A drone's video board needs a carrier that also closes the opening in the belly. We build 100,000 a year, by hand, and would like this piece to go in without screws to the shell.

x is from the middle plane, y toward the tail from the rotors' centre, z up from the floor.

The opening is 25 mm wide, from y -66 to -18.5, in a wall from z 14 to 15. Ledges at both ends stop the panel at z 15. Inside the shell, four ribs 1.6 mm thick stand at y -56.5 and -35 on both sides. They begin at x ±12.6, and their tops are at z 22.5.

The board is 21 x 36 x 0.8 mm, centred at (0, -39), with its underside at z 18.6. Its 1.6 mm holes are at (8, -47) and (-8, -23.7). The board and its cameras take about 1.3 W together, and the processor under the board needs air. An antenna wire of 0.9 mm leaves at x -9.6, at the rear edge.

The panel closes an opening, carries a warm board and must snap in. Moulded ABS does all three in one piece.

The plate is 1 mm thick and 0.1 mm smaller than the opening on each side. Four hooks, 3 mm wide, rise to catch the shell's ribs at z 22.6. Each barb overlaps its rib by about 0.5 mm. On its way in it must first pass the opening's edge, which stands 0.1 mm closer, and so gives way by 0.63 mm. On a finger 7.6 mm long and about 1 mm thick that bends the root by 1.5 x 1 x 0.63 / 7.6² = 1.6%, which ABS takes for a few fittings. The barbs stand just outside the plate's edge, so the lower mould half reaches up to them and no slide is needed.

Two posts of 3.2 mm hold the board 3.6 mm above the plate, with pilot holes for 1.4 mm screws. The air enters through two groups of 17 holes, each 1.1 mm across and too small for a finger. A notch 1.6 mm wide in the rear edge lets the antenna wire out. Being open at the edge, it needs no threading.

The part in CadQuery (millimetres):

```python
"""Belly panel."""

import math
import cadquery as cq

WALL = 1.0
SKIN = 1.0
PIN_DRAFT = 0.6
BELLY_Z = 14
PANEL_HALF, PANEL_FRONT, PANEL_REAR = 12.5, -66, -18.5
PANEL_VENT_Y, PANEL_VENT_RINGS, VENT_D = (-53.6, -35), (3.6, 7.1), 1.1
PANEL_HOOK_Y, PANEL_CATCH_Z = (-56.5, -35), 22.6
ANTENNA_X = -9.6
HOOK_WIDTH = 3
BARB = 0.65
BARB_RAMP = 0.2
VIDEO_AT = (0, -39)
VIDEO_Z = 18.6
VIDEO_HOLES = [(-8, -8), (8, 15.3)]


def tan(angle):
    return math.tan(math.radians(angle))


def drilled_post(diameter, size, z, top):
    """A round boss, thicker toward the root, z, with a pilot hole for a thread-forming screw, 0.8 d, with a lead-in."""
    draft = (top - z) * tan(PIN_DRAFT)
    return (
        cq.Workplane("XZ")
        .polyline([
            (0.41 * size - draft, z),
            (diameter / 2 + draft, z),
            (diameter / 2, top),
            (0.55 * size, top),
            (0.41 * size, top - 0.3),
        ])
        .close()
        .revolve(360, (0, 0, 0), (0, 1, 0))
    )


def snap_hook(face, z, catch):
    """A finger that rises from z with its outer side at x = face, and a barb toward +x above catch. The barb's underside slopes a little: it locks, and still finds a catch that stands high."""
    lean = (catch - z) * tan(PIN_DRAFT)
    height = catch + 2.2 - z
    spread = 2 * height * tan(PIN_DRAFT)
    block = (
        cq.Workplane("XY", origin=(face, 0, z))
        .rect(6 + spread, HOOK_WIDTH + spread)
        .extrude(height, taper=PIN_DRAFT)
    )
    return (
        cq.Workplane("XZ")
        .polyline([
            (face - SKIN - 2 * lean, z),
            (face - lean, z),
            (face, catch),
            (face + BARB, catch + BARB_RAMP),
            (face + BARB, catch + 0.6),
            (face - 0.15, catch + 2),
            (face - SKIN, catch + 2),
        ])
        .close()
        .extrude(HOOK_WIDTH, both=True)
        .intersect(block)
    )


PANEL_HOOK_X = PANEL_HALF - 0.1 + (PANEL_CATCH_Z - BELLY_Z - WALL) * tan(PIN_DRAFT)

panel = (
    cq.Workplane("XY", origin=(0, (PANEL_FRONT + PANEL_REAR) / 2, BELLY_Z))
    .rect(2 * PANEL_HALF - 0.2, PANEL_REAR - PANEL_FRONT - 0.2)
    .extrude(WALL)
    .edges("|Z")
    .fillet(0.4)
)

for y in PANEL_VENT_Y:
    vents = cq.Workplane("XY", origin=(0, y, BELLY_Z))
    panel = panel.cut(vents.circle(VENT_D / 2).extrude(WALL))
    for ring in PANEL_VENT_RINGS:
        panel = panel.cut(vents.polarArray(ring, 0, 360, 8).circle(VENT_D / 2).extrude(WALL))

panel = panel.cut(
    cq.Workplane("XY", origin=(ANTENNA_X, PANEL_REAR, BELLY_Z)).slot2D(6, 1.6, 90).extrude(WALL)
)

# Hooks, and the posts of the video board
hook = snap_hook(PANEL_HOOK_X, BELLY_Z + WALL, PANEL_CATCH_Z)
for y in PANEL_HOOK_Y:
    for turn in (0, 180):
        panel = panel.union(hook.rotate((0, 0, 0), (0, 0, 1), turn).translate((0, y, 0)))

# The video board is turned over, with its module toward the vents and its flex sockets up
post = drilled_post(3.2, 1.4, BELLY_Z + WALL, VIDEO_Z)
for x, y in VIDEO_HOLES:
    panel = panel.union(post.translate((VIDEO_AT[0] - x, VIDEO_AT[1] + y, 0)))

result = panel
```
